- Base and lower guard of a 25 g toy quadcopter. Datum: centre of the guard's underside, 1.3 above the soles of the feet, z up, nose toward -y. Sizes in mm.
- Motors: four 6.0 cans at (±22.5, ±22.5), rear rims at z 5, rear caps recessed 0.4. Two 0.6 leads leave each cap, 1.2 either side of centre, for the board.
- Board: underside z 9.4. Screws 1.4 x 5 at (5.5, -17) and (-10.9, 5.5); slots for locating pegs at (-5.5, -17) and (10.9, 5.5).
- Cell: 17 x 28 x 7, centred at (0, -1).
- Lamp: 3.0 diameter, axis x 0, z 8.4, facing -y; front of its 3.8 flange at y -21.7.
- Canopy: meets it at z 9.4. Its four snap bars lie 4.1 outboard of the motor axes in x, tops at z 5.4.
- Upper guard: eight 2.6 pins, ribbed to 3.1, at (±22.5, ±47.2) and (±47.2, ±22.5), z 10.7 to 14.7. Spacing may differ by 0.2 over 105.
- Falls: about 50 N. Indoors.
- 200,000 a year.

Everything else mounts on this piece, so I make it one injection moulding in polypropylene, which is light and bends in a fall. It opens along z, with a single slide for the 3.1 mm lamp hole.

Each motor stands in a 6.25 mm bore with four crush ribs, 5.8 mm across, that grip the can without glue. A peg between the leads rises to z 5.4 and meets the recessed rear cap. The leads turn below the motor, climb a chute and run inward along an arm that is open at the top.

Barbs on each pod reach 4.65 mm from the motor axis, which hooks the canopy's bars by about 0.55 mm. They sit 0.15 mm above the bars, so the snap can close. Their undersides are formed by steel that comes up from below. The pod's side widens by 0.16 mm from there down to z 0 and would catch that steel, so I cut the pod back below each barb, by 0.01 mm at the barb and 0.26 mm at z 0. This gives 1° of draft and leaves 0.95 mm of wall round the motor.

The eight sockets have 3.0 mm bores: the pins' ribs are crushed by 0.05 mm each, and 0.2 mm of room round the pin takes up the spacing error. Thin ribs tie the sockets to the pods. The cell lies on two low rails over a closed floor.

The part in build123d (millimetres):

```python
"""Lower frame. Left and right are as seen from in front of the nose: +x is right."""

import functools
import math
from build123d import *

ROTOR = 22.5  # rotor axes from the centre, in x and in y
SEAM = 9.4  # where the canopy meets the lower frame
FOOT_H = 1.3  # the feet lift the cage off the floor
GUARD_R = 25.5  # centre line of the guard arcs and of the rim's corners
POST_AT = 47.2  # posts and sockets from the centre
WALL = 0.9
DRAFT = 1
TRAY_DRAFT = 0.6
POD_DRAFT = 1.6
BAR_DRAFT = 3
SHUT_OFF = 3  # where steel closes on steel
ROTOR_S = ROTOR * math.sqrt(2)  # rotor axes along the diagonal
SPOKE_W = 0.9
RING_OUT, RING_IN = 13.8, 11.4
CROTCH_R = 0.25  # in the corners between bars
PIP_D = 1.0
PIN_D = 2.6
SEAT_L = 2.9
PIN_ROOM = 0.4  # on the diameter, for the two guards' unlike shrinkage
LEAD_IN = 0.3
LOW_T = 1.3
LOW_BAR = 0.85
PAD_D = 1.7  # ejector pads on the rim
SOCKET_H, SOCKET_D_TOP, SOCKET_D_LOW = 14.7, 4.5, 4.8
SOCKET_BORE = PIN_D + PIN_ROOM
THROAT_Z, THROAT_D = 7.6, 2.85  # where the socket's two core pins meet
RIB_W = 1.0
RIB = [(25.9, 3.0), (43.8, 2.3), (45.4, 3.2)]  # distance from the centre, height
TAIL = 21.5
CHEEKS = [(7.2, -21, 3), (14.6, -15.9, 5), (16.3, -8.5, 15), (13.7, 10, 30), (13.1, TAIL, 1.6)]
DECK = [(0, -26.3, 8), (7.5, -22.8, 1.4), (11.1, -9, 6), (11.6, 5.4, 1.4), (6, 12.5, 1.4)]
TRAY_EDGE_R = 1.2
TIER_DRAFT = 12
LAMP_Z = 8.4
LAMP_HOLE = 3.1
BEZEL_D = 7.0
BEZEL_Y = -25.7
CRADLE_Y, CRADLE_W = -21.7, 5.4  # the lamp's flange bears on it
WINDOW_AT, WINDOW_W, WINDOW_H, WINDOW_TURN = (10.75, -17.35), 2.7, 5.6, 34.5
ARM_W = 4.8
ARM_LOW = 5.7
ARM_TOP = 11.8
ARM_ROOT = 16
CHUTE_S = ROTOR_S - 5.7  # the leads climb here
POD_D = 7.85
POD_BORE = 6.25
CRUSH_D, CRUSH_GRIP, CRUSH_TOP = 1.0, 0.2, 8.6  # four crush ribs grip the can, drawn uncrushed
PEG_L, PEG_W = 3.0, 1.3  # under the motor, between its leads
SLIT_W, SLIT_LOW, SLIT_TOP, SLIT_FLOOR = 2.4, 3.3, 4.6, 2.45
FOOT_L, FOOT_W, FOOT_AT = 1.8, 0.9, 3.45
STRAP_OUT = 4.9
STRAP_BAR = 5.4
BARB_OUT, BARB_W, BARB_PITCH, BARB_PLAY = 4.65, 0.85, 2.3, 0.15  # two at each pod, one on each side of the rib
BARB = [(0, BARB_OUT), (0.6, BARB_OUT - 0.03), (2.8, 3.5)]  # height, reach
BARB_CUT = 0.01  # how far the pod is cut back right under a barb; the cut deepens downward
GUIDE_TOP, GUIDE_T, GUIDE_PITCH = 4.0, 0.85, 4.4  # the ribs under each of the canopy's snap bars
MOTOR_D = 6.0
MOTOR_L = 15.0
MOTOR_Z = 20.0  # its front face
MOTOR_CAP_IN = 0.4
HAND_PIPS = {1: 1, -1: 2}  # one pip (anticlockwise) or two (clockwise) under each blade's root and under its pod
HAND_PIP_PITCH = 1.6
HAND_PIP_H = 0.25
ROTORS = {  # side in x, side in y, hand (+1 anticlockwise from above), angle of the blades
    "front left": (-1, -1, 1, 46.5), "rear right": (1, 1, 1, 43.5), "front right": (1, -1, -1, -63), "rear left": (-1, 1, -1, -36.5)}
CELL_W = 17
CELL_L = 28
CELL_Y = -1
CELL_HEAD = 3
CELL_PLAY = 0.5
RAIL_X, RAIL_H, BULKHEAD_H = 6.5, 0.15, 7.8  # the cell lies on two rails on a closed floor; a wall shuts it off from the nose windows
BAY_RIB_T, BAY_RIB_H, BAY_RIB_Y, BAY_STOP_X = 0.8, 4.0, -6.5, 5.5
SCREWS, PEGS = [(5.5, -17), (-10.9, 5.5)], [(-5.5, -17), (10.9, 5.5)]
BOSS_D, PILOT_D, PILOT_L, BOSS_CORE_D, BOSS_CORE_H = 3.0, 1.1, 4.8, 1.5, 3.7
BOARD_PEG_D = 1.2
BOARD_PEG_H = 1.5
ON_FLOOR = (Align.CENTER, Align.CENTER, Align.MIN)
POSTS = [Rot(Z=turn) * Pos(side * ROTOR, 0) for turn in (0, 90, 180, 270) for side in (-1, 1)]  # each looks outward along its +y


def lean(height, angle):
    return height * math.tan(math.radians(angle))


def at(z, plan, down=False):
    """The faces of a plan at a height, looking up or down."""
    faces = [face if face.normal_at().Z > 0 else -face for face in plan.faces()]
    return [Pos(Z=z) * (-face if down else face) for face in faces]


def outline(half, inset=0.0):
    """A plan that is symmetric in x, from the corners of its right half."""
    corners = half + [(-x, y, r) for x, y, r in reversed(half) if x]
    with BuildSketch() as plan:
        Polygon(*[(x, y) for x, y, _ in corners], align=None)
        for x, y, r in corners:
            if r:
                fillet(plan.vertices().sort_by_distance((x, y, 0))[0], r)
        if inset:
            offset(amount=-inset, kind=Kind.INTERSECTION)
    return plan.sketch


def strip(x0, x1, width, turn=0.0, origin=(0, 0)):
    """A rectangle from x0 to x1, turned about an origin."""
    with BuildSketch() as plan:
        with Locations(Pos(*origin) * Rot(Z=turn) * Pos((x0 + x1) / 2, 0)):
            Rectangle(abs(x1 - x0), width)
    return plan.sketch


def four_corners(corner):
    """What is drawn at the rear right, at all four corners."""
    pair = [corner, corner.mirror(Plane.YZ)]
    return pair + [one.mirror(Plane.XZ) for one in pair]


def lattice_openings(bar, spoked):
    """The openings between rim, guard arcs and centre bars; spoked would add rings, spokes and a star, and is not used here."""
    with BuildSketch() as quarter:
        with Locations((ROTOR, ROTOR)):
            Circle(GUARD_R - bar / 2)
        with Locations((bar / 2, bar / 2)):
            Rectangle(4 * ROTOR, 4 * ROTOR, align=Align.MIN, mode=Mode.INTERSECT)
        if spoked:
            with Locations((ROTOR, ROTOR)):
                Circle(RING_OUT / 2, mode=Mode.SUBTRACT)
                Rectangle(3 * GUARD_R, SPOKE_W, mode=Mode.SUBTRACT)
                Rectangle(SPOKE_W, 3 * GUARD_R, mode=Mode.SUBTRACT)
            fillet(quarter.vertices(), CROTCH_R)
            with Locations((ROTOR, ROTOR)):
                Circle(RING_IN / 2)
    with BuildSketch() as between:
        with PolarLocations(ROTOR + (GUARD_R - bar / 2) / 2, 4):
            Rectangle(GUARD_R - bar / 2, 2 * ROTOR)
        if spoked:
            Rectangle(ROTOR + 2, ROTOR + 2)
        with GridLocations(2 * ROTOR, 2 * ROTOR, 2, 2):
            Circle(GUARD_R + bar / 2, mode=Mode.SUBTRACT)
        fillet(between.vertices(), CROTCH_R)
    return Sketch([Rot(Z=turn) * face for turn in (0, 90, 180, 270) for face in quarter.faces()] + between.faces())


def lattice(bar, depth, z, down, spoked):
    """A flat lattice, widest at z."""
    with BuildSketch() as rim:
        RectangleRounded(2 * (ROTOR + GUARD_R) + bar, 2 * (ROTOR + GUARD_R) + bar, GUARD_R + bar / 2)
    with BuildPart() as grid:
        extrude(at(z, rim.sketch, down), depth, taper=BAR_DRAFT)
        openings = lattice_openings(bar - 2 * lean(depth, BAR_DRAFT), spoked)
        extrude(at(z - depth if down else z + depth, openings, not down), depth, taper=BAR_DRAFT, mode=Mode.SUBTRACT)
    return grid.part


def socket():
    with BuildPart() as one:
        with BuildSketch(Plane.XZ):
            Polygon((SOCKET_D_LOW / 2 - lean(LOW_T, BAR_DRAFT), 0), (SOCKET_D_LOW / 2, LOW_T), (SOCKET_D_TOP / 2, SOCKET_H), (0, SOCKET_H), (0, 0), align=None)
        revolve(axis=Axis.Z)
    with BuildPart() as bore:
        with BuildSketch(Plane.XZ):
            Polygon((0, 0), (THROAT_D / 2 + lean(THROAT_Z, POD_DRAFT), 0), (THROAT_D / 2, THROAT_Z),
                    (SOCKET_BORE / 2, SOCKET_H - LEAD_IN), (SOCKET_BORE / 2 + 0.15, SOCKET_H), (0, SOCKET_H), align=None)
        revolve(axis=Axis.Z)
    return Pos(0, POST_AT) * one.part, Pos(0, POST_AT) * bore.part


def rib():
    """From a pod out to a socket."""
    with BuildPart() as one:
        for y, high in RIB:
            low, top = RIB_W / 2 - lean(LOW_T, BAR_DRAFT), RIB_W / 2 - 0.1
            with BuildSketch(Plane.XZ.offset(-y)):
                Polygon((-low, 0), (low, 0), (RIB_W / 2, LOW_T), (top, high), (-top, high), (-RIB_W / 2, LOW_T), align=None)
        loft(ruled=True)
    return one.part


def tray_room(wall):
    with BuildPart() as room:
        for half in (CHEEKS, DECK):
            with BuildPart() as lobe:
                extrude(at(ARM_TOP + 1, outline(half, wall - lean(ARM_TOP + 1 - SEAM, TRAY_DRAFT)), down=True), ARM_TOP + 1 - wall, taper=TRAY_DRAFT)
                fillet(lobe.edges().group_by(Axis.Z)[0], TRAY_EDGE_R - WALL)
    return room.part


def tray_hull():
    with BuildPart() as hull:
        for half in (CHEEKS, DECK):
            with BuildPart() as lobe:
                extrude(at(0, outline(half, -lean(SEAM, TRAY_DRAFT))), SEAM, taper=TRAY_DRAFT)
                fillet(lobe.edges().group_by(Axis.Z)[0], TRAY_EDGE_R)
    return hull.part


def slit_groove():
    with BuildPart() as groove:
        extrude(at(-0.5, strip(SLIT_FLOOR, 5, SLIT_W + 0.5, 135, (ROTOR, ROTOR))), SLIT_TOP + 0.5, taper=SHUT_OFF)
    return groove.part


def barb_relief():
    """Cuts the pod back below its barbs, so that the steel under them can leave downward."""
    under = STRAP_BAR + BARB_PLAY
    face = POD_D / 2 + lean(SEAM - under, POD_DRAFT) - BARB_CUT
    with BuildPart() as relief:
        for side in (-1, 1):
            extrude(at(0, strip(3.2, STRAP_OUT, BARB_W + 0.05 + 2 * lean(under, DRAFT), origin=(ROTOR, ROTOR + side * BARB_PITCH / 2))), under, taper=DRAFT)
        with Locations((ROTOR, ROTOR, 0)):  # what stays of the pod
            Cone(face - lean(under, DRAFT), face, under, align=ON_FLOOR, mode=Mode.SUBTRACT)
    return relief.part


def lower_pod():
    """Pod, lead chute, arm, catch and feet at the rear right."""
    with BuildPart() as pod:
        extrude(at(0, strip(ARM_ROOT, ROTOR_S, ARM_W + 2 * lean(SEAM, TRAY_DRAFT), 45)), SEAM, taper=TRAY_DRAFT)
        extrude(at(0, strip(0, CHUTE_S, 3 * ARM_W, 45)), ARM_LOW, taper=DRAFT, mode=Mode.SUBTRACT)
        with Locations((ROTOR, ROTOR, 0)):
            Cone(POD_D / 2 + lean(SEAM, POD_DRAFT), POD_D / 2, SEAM, align=ON_FLOOR)
        for side in (-1, 1):
            extrude(at(0, strip(2.4, STRAP_OUT, GUIDE_T, origin=(ROTOR, ROTOR + side * GUIDE_PITCH / 2))), GUIDE_TOP, taper=DRAFT)
            for rise, reach in BARB:
                with BuildSketch(Plane.XY.offset(STRAP_BAR + BARB_PLAY + rise)):
                    add(strip(3.2, reach, BARB_W - 2 * lean(rise, POD_DRAFT), origin=(ROTOR, ROTOR + side * BARB_PITCH / 2)))
            loft(ruled=True)
        add(barb_relief(), mode=Mode.SUBTRACT)
        with BuildSketch():  # feet
            with Locations((ROTOR - FOOT_AT, ROTOR), (ROTOR + FOOT_AT, ROTOR)):
                SlotOverall(FOOT_L, FOOT_W, rotation=90)
        extrude(amount=-FOOT_H, taper=BAR_DRAFT)
        fillet(pod.edges().group_by(Axis.Z)[0], 0.3)
    return pod.part


def lower_pod_room():
    """Motor seat and the leads' way."""
    seat = MOTOR_Z - MOTOR_L
    with BuildPart() as crush:
        crest = (MOTOR_D - CRUSH_GRIP) / 2
        for z, r in ((0, crest - lean(seat, DRAFT)), (seat, crest), (CRUSH_TOP, crest + lean(CRUSH_TOP - seat, TRAY_DRAFT)), (SEAM - 0.1, POD_BORE / 2 + 0.12)):
            with BuildSketch(Plane.XY.offset(z)):
                with Locations((r + CRUSH_D / 2, 0)):
                    RegularPolygon(CRUSH_D / 2, 4)
        loft(ruled=True)
    with BuildPart() as room:
        with BuildSketch(Plane.XZ):
            Polygon((0, WALL), (POD_BORE / 2 - lean(seat, POD_DRAFT), WALL), (POD_BORE / 2 - lean(SEAT_L, DRAFT), SEAM - LEAD_IN - SEAT_L),
                    (POD_BORE / 2, SEAM - LEAD_IN), (POD_BORE / 2 + 0.1, SEAM), (0, SEAM), align=None)
        revolve(axis=Axis.Z)
        with BuildSketch(Plane.XY.offset(WALL)):
            SlotOverall(PEG_L, PEG_W, rotation=45)
        extrude(amount=seat + MOTOR_CAP_IN - WALL, taper=DRAFT, mode=Mode.SUBTRACT)
        with PolarLocations(0, 4):
            add(crush.part, mode=Mode.SUBTRACT)
        extrude(at(0, strip(SLIT_FLOOR - 0.75, 4, 6, 135)), SLIT_LOW, taper=DRAFT, mode=Mode.SUBTRACT)
    with BuildPart() as ways:
        add(Pos(ROTOR, ROTOR) * room.part)
        extrude(at(SEAM, strip(ARM_ROOT - 1, ROTOR_S - 1.5, ARM_W - 2 * WALL + 0.1, 45), down=True), SEAM - ARM_LOW - WALL, taper=TRAY_DRAFT)
        extrude(at(SEAM, strip(CHUTE_S + WALL - 0.1, ROTOR_S - 1.2, ARM_W - 2 * WALL, 45), down=True), SEAM - WALL, taper=TRAY_DRAFT)
        add(slit_groove())
    return ways.part


def nose_windows():
    with BuildPart() as right:
        extrude(at(-0.5, strip(-0.6, 2.6, WINDOW_W + 0.6, WINDOW_TURN - 90, WINDOW_AT)), WINDOW_H + 0.5, taper=SHUT_OFF)
    return [right.part, right.part.mirror(Plane.YZ)]


def tray_fittings():
    """Lamp cradle, bosses and battery bay."""
    foot, side, front = WALL - 0.2, CELL_W / 2 + CELL_PLAY, CELL_Y - CELL_L / 2 - CELL_PLAY + 0.2
    with BuildPart() as bulkhead:
        with BuildSketch(Plane.XY.offset(foot)), Locations((0, CELL_Y)):
            RectangleRounded(2 * (side + WALL), 2 * (CELL_Y - front + WALL), 0.4 + WALL)
        extrude(amount=BULKHEAD_H - foot, taper=0.7)
        with BuildSketch(Plane.XY.offset(BULKHEAD_H)), Locations((0, CELL_Y)):
            RectangleRounded(2 * side + 0.1, 2 * (CELL_Y - front) + 0.1, 0.5)
        extrude(amount=foot - BULKHEAD_H, taper=0.7, mode=Mode.SUBTRACT)
        split(bisect_by=Plane.XZ.offset(-BAY_RIB_Y))
    with BuildPart() as fittings:
        extrude(at(foot, strip(CRADLE_Y - WALL, CRADLE_Y + 0.05, CRADLE_W, 90)), LAMP_Z - foot, taper=0.5)
        with Locations(*[(x, y, foot) for x, y in SCREWS + PEGS]):
            Cone(BOSS_D / 2 + lean(SEAM, TRAY_DRAFT), BOSS_D / 2, SEAM - foot, align=ON_FLOOR)
        with Locations(*[(x, y, SEAM) for x, y in PEGS]):
            Cone(BOARD_PEG_D / 2, BOARD_PEG_D / 2 - 0.1, BOARD_PEG_H, align=ON_FLOOR)
        for turn in (0, 180):
            extrude(at(foot, strip(side - 0.15, 15.4, BAY_RIB_T + 0.15, turn, (0, BAY_RIB_Y))), SEAM - foot, taper=0.5)
            extrude(at(foot, strip(PEGS[1][0], 13.8, BOSS_D - 1, turn, (0, PEGS[1][1]))), SEAM - 1 - foot, taper=0.5)
        add(bulkhead.part)
        for x in (-RAIL_X, RAIL_X):
            extrude(at(foot, strip(-CELL_L / 2, CELL_L / 2 - CELL_HEAD, BAY_RIB_T, 90, (x, CELL_Y))), WALL + RAIL_H - foot, taper=BAR_DRAFT)
        for x in (-BAY_STOP_X, BAY_STOP_X):
            extrude(at(foot, strip(0, 2.5, BAY_RIB_T + 0.1, 90, (x, CELL_Y + CELL_L / 2 + CELL_PLAY))), BAY_RIB_H - foot, taper=DRAFT)
    return fittings.part


@functools.cache
def make_lower_frame():
    tube, bore = socket()
    with BuildPart() as frame:
        add(lattice(LOW_BAR, LOW_T, LOW_T, down=True, spoked=False))
        with BuildSketch(Plane.XY.offset(LOW_T)):  # ejector pads
            with PolarLocations(ROTOR + GUARD_R, 4):
                Circle(PAD_D / 2)
            with PolarLocations(ROTOR_S + GUARD_R, 4, 45):
                Circle(PAD_D / 2)
            with PolarLocations(ROTOR + math.sqrt(GUARD_R**2 - ROTOR**2), 4):
                Circle(PAD_D / 2 + 0.1)
        extrude(amount=-LOW_T, taper=BAR_DRAFT)
        with Locations(*POSTS):
            add(tube)
            add(rib())
            add(bore, mode=Mode.SUBTRACT)
        add(tray_hull())
        add(four_corners(lower_pod()))
        with BuildSketch(Plane.XZ.offset(-BEZEL_Y)):
            with Locations((0, LAMP_Z)):
                Circle(BEZEL_D / 2)
        extrude(amount=-2.6)
        add(tray_room(WALL), mode=Mode.SUBTRACT)
        add(four_corners(lower_pod_room()), mode=Mode.SUBTRACT)
        add(nose_windows(), mode=Mode.SUBTRACT)
        add(tray_fittings())
        with BuildSketch(Plane.XZ.offset(-BEZEL_Y)):
            with Locations((0, LAMP_Z)):
                Circle(LAMP_HOLE / 2)
        extrude(amount=BEZEL_Y - CRADLE_Y - 0.5, mode=Mode.SUBTRACT)
        with BuildSketch():  # each pod's hand
            for sx, sy, hand, _ in ROTORS.values():
                with Locations((sx * ROTOR, sy * ROTOR)), GridLocations(0, HAND_PIP_PITCH, 1, HAND_PIPS[hand]):
                    Circle(PIP_D / 2)
        extrude(amount=-HAND_PIP_H, taper=TIER_DRAFT)
        with Locations(*[(x, y, SEAM - PILOT_L) for x, y in SCREWS]):
            Cone(PILOT_D / 2 - 0.04, PILOT_D / 2 + 0.02, PILOT_L, align=ON_FLOOR, mode=Mode.SUBTRACT)
        for places, high in ((SCREWS, BOSS_CORE_H), (PEGS, SEAM - WALL)):  # bosses are cored from below
            with Locations(*[(x, y, 0) for x, y in places]):
                Cone(BOSS_CORE_D / 2 + lean(high, TRAY_DRAFT), BOSS_CORE_D / 2, high, align=ON_FLOOR, mode=Mode.SUBTRACT)
    return frame.part


result = make_lower_frame()
```
